Nineteen of these hold one toy robot together, so we need 1.9 million a year. A child pushes each in by hand, without tools, and later pulls it out again, many times.

From under the head, the pin passes two plates, each 6.5 mm thick. Each plate has an 8.0 mm hole with a recess of 10.2 x 1.8 mm at both mouths. The pin should hold each plate by itself, so that half-built pieces stay together. Nothing may stand out beyond 13 mm, because a wheel turns close behind.

With its plate, the head should fill one 15 mm pitch. Small fingers must get a grip on it. Two of the nineteen also hold an ornament by a 4.4 mm stem, 5 mm long, pressed into the head's outer end.

Worst sideways load between the plates: 130 N.

A pin that snaps thousands of times must flex without cracking, so it is acetal.

The shank is 7.8 mm across: a fixed spine 3 mm thick, with a gap of 0.6 mm and an arm 1.8 mm thick on each side. It ends at 12.9 mm, just inside the far face. Each arm has a barb for each plate, catching 4.7 and 11.2 mm below the head, where the far recesses begin. Near the head the arms are stiff, so the first barb reaches only 0.15 mm over the hole's edge and the second 0.45 mm. The backs of the barbs are ramps, 21 and 40 degrees, so the pin comes out again when pulled.

At the joint between the plates the spine has about 23 mm², so 130 N shears it at about 6 MPa. Bending is what calls for a spine. In a hollow shank with two arms and a 2.8 mm slot, a load across the slot would push on one arm alone, 8.3 mm below the head, and behind that arm would be only the empty slot. 130 N x 8.3 mm on such an arm's section modulus of 3 mm³ gives about 360 MPa. Acetal yields at about 65 MPa, so that pin would give way at about 23 N.

With the spine, such a load presses an arm in by about 0.14 mm, and then the spine's round edges bear in both holes. Over the 3.6 mm that the recesses leave bare, 130 N bends it to about 42 MPa. When the barbs pass a hole, the arms' tips move in by about 0.5 mm, which the gaps of 0.6 mm allow. The arms are about half as stiff as those of the hollow shank, so the barbs' hold must be tried.

The head is 8.5 mm long: two hexagon flanges with a narrower waist, which fingernails can get behind. Its 4.4 mm bore takes the ornament's stem and avoids a thick lump. The bore is 7 mm deep and stops 1.5 mm short of the shank, so the spine has a solid root.

CAD program (CadQuery, mm):

```python
"""Pin. Goes through two plates and catches in each; the origin is under its head."""

from math import cos, radians, tan
import cadquery as cq

PITCH = 15
THICK = 6.5  # beams and plates
HEAD = PITCH - THICK  # a pin's head and a plate make up one pitch
RIB_DRAFT = 0.6
HOLE_D = 8
RECESS_DEEP = 1.8
POCKET_R = 0.5
LAND_END = THICK - RECESS_DEEP  # where a barb finds its hold
PEG_D = 7.8
PEG_SPINE, PEG_GAP = 3, 0.6  # a fixed spine takes the load across the arms, which flex into a gap on each side of it
PEG_SPLIT = PEG_SPINE + 2 * PEG_GAP  # between the arms
PEG_TIP_D, PEG_TIP = 7.4, 0.6
PEG_SHORT = 0.1
PEG_ROOT = 0.3
BARB_RAMP, BARB_LAND = 40, 0.15  # the back of a barb is a ramp too, so that the kit comes apart again
PIN_BARBS = (0.15, 0.45)  # reach over the hole's edge, for each plate
FLANGE_AF, FLANGE, WAIST_AF, HEAD_BORE = 12.2, 1.5, 9, 4.4


def turned(*profile):
    """A solid of revolution about z from (radius, z) points."""
    return cq.Workplane("XZ").polyline(profile).close().revolve(360, (0, 0, 0), (0, 1, 0))


def barb(reach, catch, crest, end, lead_in):
    """One arm's barb: the peg's own round moved out along +x and back, so that its whole edge enters the hole at once."""
    out = reach + (HOLE_D - PEG_D) / 2
    rounds = [
        cq.Workplane(cq.Plane((x, 0, z), xDir=(-1, 0, 0))).circle(PEG_D / 2).val()
        for x, z in ((0, catch), (out, crest), (out, crest + BARB_LAND), (-lead_in, end))
    ]
    half = cq.Workplane(origin=(PEG_SPLIT / 4, 0, 0)).box(
        PEG_D, 2 * PEG_D, 4 * THICK, centered=(False, True, True)
    )
    return cq.Workplane(obj=cq.Solid.makeLoft(rounds, True)).intersect(half)


def peg(barbs):
    """A split peg along +z. Its barbs point along x, and a pair of them catches in the far recess of each hole."""
    tip, start = len(barbs) * THICK - PEG_SHORT, -PEG_ROOT
    # All ramps are as long as the tip's, so the barb on the stiff part of a long arm has a flatter one
    ramp = (barbs[-1] + (HOLE_D - PEG_D) / 2) / tan(radians(BARB_RAMP))
    body = cq.Workplane()
    for k, reach in enumerate(barbs):
        catch, end = k * THICK + LAND_END, (k + 1) * THICK - PEG_SHORT
        shank = cq.Workplane(cq.Plane((0, 0, start), xDir=(0, 1, 0))).circle(PEG_D / 2).extrude(catch - start)
        arm = barb(reach, catch, catch + ramp, end, (PEG_D - PEG_TIP_D) / 2 if end == tip else 0)
        body = body.union(shank).union(arm).union(arm.rotate((0, 0, 0), (0, 0, 1), 180))
        start = end
    split = (
        cq.Workplane()
        .box(PEG_SPLIT, 2 * PEG_D, 2 * tip, centered=(True, True, False))
        .edges("|Y")
        .fillet(POCKET_R)
    )
    return body.cut(split)


def hexagon(across_flats, z, height):
    """A hexagon prism from z, with corners on the x axis."""
    return cq.Workplane(origin=(0, 0, z)).polygon(6, across_flats / cos(radians(30))).extrude(height)


def spool():
    """A pin's head: two hexagon flanges and a waist, from z = 0 down."""
    y = FLANGE_AF / 2
    drop = y * tan(radians(RIB_DRAFT))
    body = hexagon(WAIST_AF, -FLANGE / 2, FLANGE - HEAD)
    for z in (0, FLANGE - HEAD):
        flange = (
            cq.Workplane("YZ")
            .polyline([
                (-y, z - drop),
                (0, z),
                (y, z - drop),
                (y, z - FLANGE + drop),
                (0, z - FLANGE),
                (-y, z - FLANGE + drop),
            ])
            .close()
            .extrude(FLANGE_AF, both=True)
            .intersect(hexagon(FLANGE_AF, 0, -HEAD))
        )
        body = body.union(flange)
    return body


def peg_bore(z0, z1, mouth):
    """The hollow of a peg, which widens from z0 to its mouth at z1."""
    return turned((0, z0), (mouth / 2 - abs(z1 - z0) * tan(radians(RIB_DRAFT)), z0), (mouth / 2, z1), (0, z1))


def spine():
    """The fixed middle of the pin's shank; its round edges bear in both plates."""
    tip = len(PIN_BARBS) * THICK - PEG_SHORT
    return turned(
        (0, -PEG_ROOT), (PEG_D / 2, -PEG_ROOT), (PEG_D / 2, tip - PEG_TIP), (PEG_TIP_D / 2, tip), (0, tip)
    ).intersect(cq.Workplane().box(PEG_SPINE, 2 * PEG_D, 4 * THICK))


result = (
    spool()
    .union(peg(PIN_BARBS))
    .union(spine())
    .cut(peg_bore(-FLANGE, -HEAD, HEAD_BORE))  # leaves a floor for the spine to stand on
)
```
